Splash cover for the control board on a prosthetic knee's damper. The board is 36 × 70 mm; sizes are from its centre and its face. M2 screws pass it at 14.5 mm to each side, at mid-length and 26 mm below. Parts stand up to 2.9 mm high. Four latching plugs, 7.3 mm high, fill 18 × 12 mm centred 4 mm below the middle; they must be reached with the lid on, and get a silicone cap of 22 × 16 mm inside. Three flat plugs of 5, 4 and 5 ways at 1 mm pitch, centred 11 mm to the left, in the middle and 11 mm to the right, send leads out over the top edge, up to 2 mm above the board. A beeper sits 4.4 mm to the right and 18.4 up. Apart from the plugs, only 5 mm over the board are free, as a battery comes close. 200 a year.

Height is the tight figure. With 1 mm walls and roof the lid stands 4.1 mm high, leaving 3.1 mm inside for parts of 2.9 mm and 0.9 mm to the battery.

Round the latching plugs a collar, 22 × 16 mm outside and open at the top, rises to 6.5 mm. It clears the plugs by about 1 mm, and the silicone cap grips its outside.

Four solid bosses of 6 mm carry the screws straight down to the board. Their heads sink to 1.6 mm above it, so they take none of the free height. Three notches, 2.2 mm high, let the leads out at the top edge and are closed with silicone, like the rim. A 4 mm port lies over the beeper, and needs a waterproof vent film stuck over it.

PA12 insulates, and printing makes bosses, collar and notches in one piece without a mould.

The model, in FreeCAD:

```python
"""Board lid. From the board's face. A bead of silicone seals its rim, the board's edge and the notches of the damper's own leads."""

import FreeCAD as App
import Part
from FreeCAD import Vector

BOARD = (36, 70, 1)
BOARD_HOLES = [(x, y) for y in (-26, 0) for x in (-14.5, 14.5)]  # on the board
LID_WALL, LID_HIGH, LID_SEAT, LID_BOSS = 1, 4.1, 1.6, 6
WELL = (22, 16, 6.5)
WELL_AT = -4
BEEPER_AT, SOUND_PORT = (4.4, 18.4), 4  # the waterproof vent film that is stuck over the port is left out
SOCKETS, SOCKET_MOUTH = {"J1": (5, -11), "J2": (4, 0), "J4": (5, 11)}, 30.5  # under the lid: ways, place along the top edge


def between(x, y, z):
    return Part.makeBox(x[1] - x[0], y[1] - y[0], z[1] - z[0], Vector(x[0], y[0], z[0]))


def rounded_box(length, width, height, r, y=0):
    """A box on z = 0, centred on (0, y), with its upright edges rounded."""
    box = between((-length / 2, length / 2), (y - width / 2, y + width / 2), (0, height))
    return box.makeFillet(r, [e for e in box.Edges if e.BoundBox.ZLength > height / 2])


piece = rounded_box(*BOARD[:2], LID_HIGH, 1)
pocket = rounded_box(BOARD[0] - 2 * LID_WALL, BOARD[1] - 2 * LID_WALL, LID_HIGH - LID_WALL, 0.5)
for x, y in BOARD_HOLES:
    pocket = pocket.cut(Part.makeCylinder(LID_BOSS / 2, LID_HIGH, Vector(x, y, 0)))
piece = piece.cut(pocket)

piece = piece.fuse(rounded_box(*WELL, 2, WELL_AT)).removeSplitter()
piece = piece.cut(rounded_box(WELL[0] - 2 * LID_WALL, WELL[1] - 2 * LID_WALL, WELL[2], 1, WELL_AT))

for ways, x in SOCKETS.values():
    piece = piece.cut(between((x - ways / 2 - 0.3, x + ways / 2 + 0.3), (SOCKET_MOUTH, BOARD[1]), (0, 2.2)))
for x, y in BOARD_HOLES:
    piece = piece.cut(Part.makeCylinder(2.3 / 2, LID_HIGH, Vector(x, y, 0)))
    piece = piece.cut(Part.makeCylinder(4.2 / 2, LID_HIGH - LID_SEAT, Vector(x, y, LID_SEAT)))
piece = piece.cut(Part.makeCylinder(SOUND_PORT / 2, LID_WALL, Vector(*BEEPER_AT, LID_HIGH - LID_WALL)))

result = piece.removeSplitter()
Part.show(result)
```
